The window of a stove door is held in a welded surround, and something must press evenly on its edge without steel touching the glass. Two of these parts do it together. Heights count from the door's back face.

- Four welded bars, 10 mm high, leave an opening of 445 × 338 mm. Welding may leave it slightly out of square.
- The pane is 436 × 329 × 4 mm, its edge wrapped in tape 3 mm thick. Squeeze the tape to 2.25 mm on each face.
- Ten flat clips, screwed to the bars' tops, reach 10 mm inward over the opening and press down.
- The window cut in the door is 413 × 306 mm; don't show inside it.
- The pane must be replaceable with a screwdriver.
- Hot on one side. 3,000 a year, two per door.

A closed frame would have to match a welded opening exactly. Two L-shaped frames, each lying in its own corner, don't. Both ends of each stop 3 mm short of the other frame or the bar, which takes up an opening that is out of square.

Each frame is one L-shaped blank of 1.5 mm DC01, laser cut and bent along both arms, so it needs no corner weld. The flat leg is 13 mm wide. It bears on the tape and ends about 3 mm outside the window's edge, out of sight. The other leg goes 7 mm down beside the pane and stiffens the strip between clips. The bent parts stop 4.5 mm short of the corner, so the two bends don't collide.

The clips hold the frame's top level with the bars at 10 mm. Its underside is then at 8.5 mm: 2.25 + 4 + 2.25, the squeeze asked for, set by metal and not by how hard the screws are turned.

The part in CadQuery (millimetres):

```python
"""Glass frame. Two angle strips in an L. It lies in one corner of the clip bars, and both its ends stop short, so it fits any welded door.

Drawn about the window's middle. z = 0 is the frame's top, 10 mm from the door's back face, and z points away from the door.
"""

import cadquery as cq

FRAME_T = 1.5
FRAME_PLAY = 3
BAR_W = 12
BAR_X = 228.5
BAR_Z = 175


def folded(plane, t, r, edge, leg, depth):
    """The section of an angle strip on the plane, t thick, with its outside corner at edge and bent at inside radius r."""
    return (
        plane.moveTo(edge, -depth)
        .lineTo(edge, -(r + t))
        .tangentArcPoint((-(r + t), r + t))
        .lineTo(edge - leg, 0)
        .lineTo(edge - leg, -t)
        .lineTo(edge - r - t, -t)
        .tangentArcPoint((r, -r))
        .lineTo(edge - t, -depth)
        .close()
    )


x, y, leg, depth = BAR_X - BAR_W / 2 - 0.1, BAR_Z - BAR_W / 2 - 0.1, 13, 7
long_strip = folded(
    cq.Workplane("YZ").workplane(offset=leg + FRAME_PLAY - x), FRAME_T, FRAME_T, y, leg, depth
).extrude(2 * x - leg - FRAME_PLAY - 3 * FRAME_T)
short_strip = folded(
    cq.Workplane("XZ").workplane(offset=3 * FRAME_T - y), FRAME_T, FRAME_T, x, leg, depth
).extrude(2 * y - 3 * FRAME_T - FRAME_PLAY)

result = long_strip.union(short_strip)
```
